Two of these posts join the lower corners of a small clock movement's brass plates, so 1,000 are needed a year. Each plate is 1.2 mm thick with a 3 mm hole for the post, and the inner faces must stand 25 mm apart. The post stays in the first plate for good. The second must come off for cleaning, and is held by an M2.5 nut 2 mm high on a spring washer 0.5 mm thick when pressed. The loop of the mainspring, 4.6 mm inside, hooks round one post and pulls sideways with about 15 N, centred 20.5 mm from the first plate. The movement runs dry, in a closed box indoors.

One end is permanent and the other is undone, so one end is riveted and the other threaded. I turn the post from soft C10C, which spreads under the riveting tool without cracking.

The body is 4.5 mm across and exactly 25 mm long; its two shoulders set the gap. It enters the spring's loop with 0.1 mm to spare. The spring bends it with 15 x 20.5 x 4.5 / 25 = 55 N mm, about 6 N/mm², so the loop and the shoulders set the diameter.

A 2.95 mm spigot passes the first plate and is spread to 3.8 mm. At the other end a 2.95 mm seat centres the removable plate. A 1.9 mm relief then lets the M2.5 thread run out before the nut, and the tapered tip helps the nut to start.

The model, in build123d:

```python
"""Lower pillar."""

from build123d import *

EASE = 0.15
RUN = 0.05
LEAD_IN = 0.3  # on the ends of shafts and at the mouths of bores
RIM_OUT, RIM_H = 0.4, 0.4  # a riveted end, beyond its spigot and high
PLATE_T = 1.2
PLATE_GAP = 25
PILLAR_D = 4.5
PILLAR_SPIGOT = 3
PILLAR_THREAD = 2.5
PILLAR_RELIEF = 0.8
PILLAR_RELIEF_D = 1.9
LOCK_T, NUT_H, THREAD_PAST = 0.5, 2, 0.5


def stepped(start, *steps, bore=0, ease=EASE, mouth=0):
    """A turned piece along z from start; each step is (diameter, where it ends). Its ends are chamfered by ease, one size or (low, high);
    the bore has a lead-in at the high end if mouth is 1, at the low end if it is -1."""
    with BuildPart() as piece:
        for (_, low), (d, high) in zip([(0, start), *steps], steps):
            with Locations((0, 0, low)):
                Cylinder(d / 2, high - low, align=(Align.CENTER, Align.CENTER, Align.MIN))
        for end, size in zip((0, -1), ease if isinstance(ease, tuple) else (ease, ease)):
            if size:
                chamfer(piece.edges().filter_by(GeomType.CIRCLE).group_by(Axis.Z)[end], size)
        if bore:
            with Locations((0, 0, start)):
                Hole(bore / 2)
        if mouth:
            chamfer(piece.edges().filter_by(GeomType.CIRCLE).group_by(Axis.Z)[-1 if mouth > 0 else 0].sort_by(SortBy.RADIUS)[0], LEAD_IN)
    return piece.part


def riveted(spigot, grip, *steps, tip=EASE):
    """A stud whose spigot, from z = 0 down through grip, is riveted over."""
    return stepped(-grip - RIM_H, (spigot + 2 * RIM_OUT, -grip), (spigot - RUN, 0), *steps, ease=(EASE, tip))


gap = PLATE_GAP
grip = PLATE_T

seat = gap + grip + LOCK_T
with BuildPart() as piece:
    add(riveted(PILLAR_SPIGOT, grip, (PILLAR_D, gap), (PILLAR_SPIGOT - RUN, seat - PILLAR_RELIEF), (PILLAR_RELIEF_D, seat),
                (PILLAR_THREAD, seat + NUT_H)))
    with Locations((0, 0, seat + NUT_H - EASE)):
        Cone(PILLAR_THREAD / 2, PILLAR_RELIEF_D / 2, THREAD_PAST, align=(Align.CENTER, Align.CENTER, Align.MIN))

result = piece.part
```
